Background: a drag chain brings cables and air to a robot's moving carriage. Its moving end needs a support on the carriage's side wall, just above the port where the lines enter.

Requirements, with x outward from the carriage's middle, y rearward and z up from its base:

- Wall: outer face at x = 158.5, M4 threads at y = 180, 220 and 290, all at z = 106.
- Port in that wall: y = 156 to 250, z = 52 to 90. Lines run straight from chain to port.
- Chain end: 54 wide, centred on y = 213, its top at z = 88.5. Two M4 threads face up at x = 189.5, y = 204 and 222.
- A hood is lowered over the carriage; its side is open from below between y = 149 and 304, up to z = 118.
- Load: 30 N down, and as much sideways when the carriage accelerates.
- 300 a year.

The chain must hang at the port's height with nothing between them, so the support goes above: an angle whose flat leg lies on the chain's end, with its upright leg against the wall over the port.

One fold in 2 mm DC01 makes it. At the bend, 30 N x 29 mm over a 135 mm wide leg gives about 10 MPa. The sideways 30 N acts along x at the chain's middle, 18 mm below the leg, and brings this to about 16 MPa, so no gusset is needed. The flat leg's underside is at z = 88.5 and it reaches to x = 206, past the chain's screws. Two 4.5 mm holes take those from above, where a key has room.

The upright leg ends at z = 116 and the part spans y = 165 to 300. Both stay inside the hood's opening, so the hood lifts off without touching the chain. Three 4.5 mm holes meet the wall's threads. The blank is laser-cut, folded and powder-coated.

CAD program (build123d, mm):

```python
"""Chain shelf."""

import math
from collections import namedtuple
from functools import cache
from build123d import *

X, Y, Z = (1, 0, 0), (0, 1, 0), (0, 0, 1)
LEFT = (-1, 0, 0)
DOWN = (0, 0, -1)
SIDES = (-1, 1)
CUT = Mode.SUBTRACT
Screws = namedtuple("Screws", "kind d length way points")
BUTTON = "ISO7380"
CLEAR = {3: 3.4, 4: 4.5, 5: 5.5, 6: 6.6, 8: 9, 10: 11}
SINK = {4: 8, 5: 9.5, 6: 11, 8: 14}
THIN = 1.5
SHEET = 2
TRAVERSE = (-90, 1136)
Guide = namedtuple("Guide", "w h waist hole head sink top gap wide long steel along across thread deep")
GUIDE_20 = Guide(20, 17.5, 14.6, 6, 9.5, 8.5, 30, 4.6, 44, 77.5, 50.5, 36, 32, 5, 6)
PEDESTAL_H = 306
SADDLE_T = 12
BEAM_H = 100
BEAM_Z = PEDESTAL_H + SADDLE_T + BEAM_H
SEAT = 5
TRAY_Z = -116
TRAVERSE_Y = 213
HOME_X, CARRIAGE_Z = -16, BEAM_Z + SEAT + GUIDE_20.top
CARRIAGE = Pos(HOME_X, 0, CARRIAGE_Z)
PROFILE_X = 140
PROFILE_W = 40
FRAME_OUT = PROFILE_X + PROFILE_W / 2
HOOD_IN = FRAME_OUT - THIN
SKIRT_GAP, SKIRT_AT = ((149, 304), 118), (315, 106)  # open below: the hood lifts off over cables and chain shelf
SHELF_Y, SHELF_X, SHELF_Z = (165, 300), 206, 88.5  # carries the traverse chain's end
SHELF_SCREWS = Screws(BUTTON, 4, 6, LEFT, [(HOOD_IN + SHEET, y, SKIRT_AT[1]) for y in (180, 220, 290)])
Link = namedtuple("Link", "pitch w h plate turn")
WIDE = Link(33, 54, 32, 3, 25)
LINK_FLOOR = 1.5
Chain = namedtuple("Chain", "name link start run bend along across count travel")
WIDE_UP = WIDE.h / 2 + LINK_FLOOR
TRAVERSE_CHAIN = Chain("traverse", WIDE, (HOME_X + SHELF_X, TRAVERSE_Y, CARRIAGE_Z + SHELF_Z - WIDE_UP), X, DOWN, 750, CARRIAGE_Z + SHELF_Z - BEAM_Z - TRAY_Z - 2 * WIDE_UP, 33, TRAVERSE)


def at(point, way=Z, side=None):
    """A place whose z points the given way, and whose x points to side."""
    return Plane(origin=point, x_dir=side or (Y if way[0] else X), z_dir=way).location


def outline(corners):
    """A face from corners (u, v) or (u, v, radius)."""
    ends = []
    for before, here, after in zip([corners[-1], *corners], corners, [*corners[1:], corners[0]]):
        p = Vector(*here[:2])
        a, b = (Vector(*before[:2]) - p).normalized(), (Vector(*after[:2]) - p).normalized()
        half, r = math.radians(a.get_angle(b)) / 2, here[2] if len(here) > 2 else 0
        ends.append((p + a * (r / math.tan(half)), p + (a + b).normalized() * (r / math.sin(half) - r), p + b * (r / math.tan(half))) if r else (p,))
    arcs = [Edge.make_three_point_arc(*e) for e in ends if len(e) > 1]
    lines = [Edge.make_line(a[-1], b[0]) for a, b in zip(ends, [*ends[1:], ends[0]]) if (a[-1] - b[0]).length > 1e-5]
    return Face(Wire(arcs + lines))


def prism(axis, corners, span, mode=Mode.ADD):
    """Extrudes an outline along X (drawn in y, z), Y (in x, z) or Z (in x, y)."""
    plane = {X: Plane.YZ, Y: Plane.XZ, Z: Plane.XY}[axis]
    extrude(Pos(Vector(axis) * span[0]) * (plane * outline(corners)), span[1] - span[0], dir=axis, mode=mode)


def rounds(points, way, d, length, mode=Mode.ADD):
    with Locations(*(at(p, way) for p in points)):
        Cylinder(d / 2, length, align=(Align.CENTER, Align.CENTER, Align.MIN), mode=mode)


def holes(points, way, d, depth, lead_in=0):
    rounds(points, way, d, depth, CUT)
    if lead_in:
        with Locations(*(at(p, way) for p in points)):
            Cone(d / 2 + lead_in, d / 2, lead_in, align=(Align.CENTER, Align.CENTER, Align.MIN), mode=CUT)


def folded(line, t, r=None):
    """The section of a bent sheet: line is one face, the metal lies to its left. A third figure is that bend's outer radius."""
    near, far = [], []
    ways = [(Vector(*b[:2]) - Vector(*a[:2])).normalized() for a, b in zip(line, line[1:])]
    for p, a, b in zip(line, [ways[0], *ways], [*ways, ways[-1]]):
        shift, turn = Vector(0, 0, 1).cross(a + b) * (t / (1 + a.dot(b))), a.cross(b).Z
        outer = p[2] if len(p) > 2 else (r or t) + t
        radii = (0, 0) if abs(turn) < 1e-6 else (outer, outer - t) if turn > 0 else (outer - t, outer)
        near.append((*p[:2], radii[0]))
        far.append((p[0] + shift.X, p[1] + shift.Y, radii[1]))
    return near + far[::-1]


def moved(screws, place):
    """The same set, seen from another origin."""
    return screws._replace(points=[tuple((place * Pos(*p)).position) for p in screws.points], way=tuple(round(v) for v in (Rot(*place.orientation) * Pos(*screws.way)).position))


def clearance(screws, sink=0):
    """Clearance holes, with counterbores that start sink behind the heads' faces."""
    holes(screws.points, screws.way, CLEAR[screws.d], screws.length)
    if sink:
        holes(screws.points, tuple(-v for v in screws.way), SINK[screws.d], sink)


@cache
def headings(chain, travel=0):
    """The way each link points: a straight run that sags, a half turn at the links' stops, and the run back."""
    link, start, sag = chain.link, chain.count / 2, 0
    for _ in range(60):
        ways = [sag + min(max((k + 1 - start) * link.turn, 0), 180 - sag) for k in range(chain.count)]
        start += (chain.along - travel - sum(link.pitch * math.cos(math.radians(w)) for w in ways)) / link.pitch / 2
        sag += math.degrees((chain.across - sum(link.pitch * math.sin(math.radians(w)) for w in ways)) / link.pitch / (start + 4))
    return ways


def link_places(chain):
    """The first end link, the links between, the last end link."""
    places, u, v = [], -chain.link.pitch, 0
    for way in [0, *headings(chain), 180]:
        places.append(at(chain.start, tuple(Vector(chain.run).cross(Vector(chain.bend))), chain.run) * Pos(u, v) * Rot(0, 0, way))
        u, v = u + chain.link.pitch * math.cos(math.radians(way)), v + chain.link.pitch * math.sin(math.radians(way))
    return places


def link_inserts(link):
    return [(link.pitch / 2, -link.h / 2 - LINK_FLOOR, s * link.w / 6) for s in SIDES]


def end_screws(chain, end, origin=Location()):
    """The two screws of a chain's first (0) or last (-1) link, seen from origin."""
    screws = Screws(BUTTON, 4, 6, Y, [(x, y - SHEET, z) for x, y, z in link_inserts(chain.link)])
    return moved(screws, origin.inverse() * link_places(chain)[end])


with BuildPart() as shelf:
    prism(Y, folded([(HOOD_IN, SKIRT_GAP[1] - 2), (HOOD_IN, SHELF_Z), (SHELF_X, SHELF_Z)], SHEET), SHELF_Y)
    clearance(SHELF_SCREWS)
    clearance(end_screws(TRAVERSE_CHAIN, 0, CARRIAGE))

result = shelf.part
```
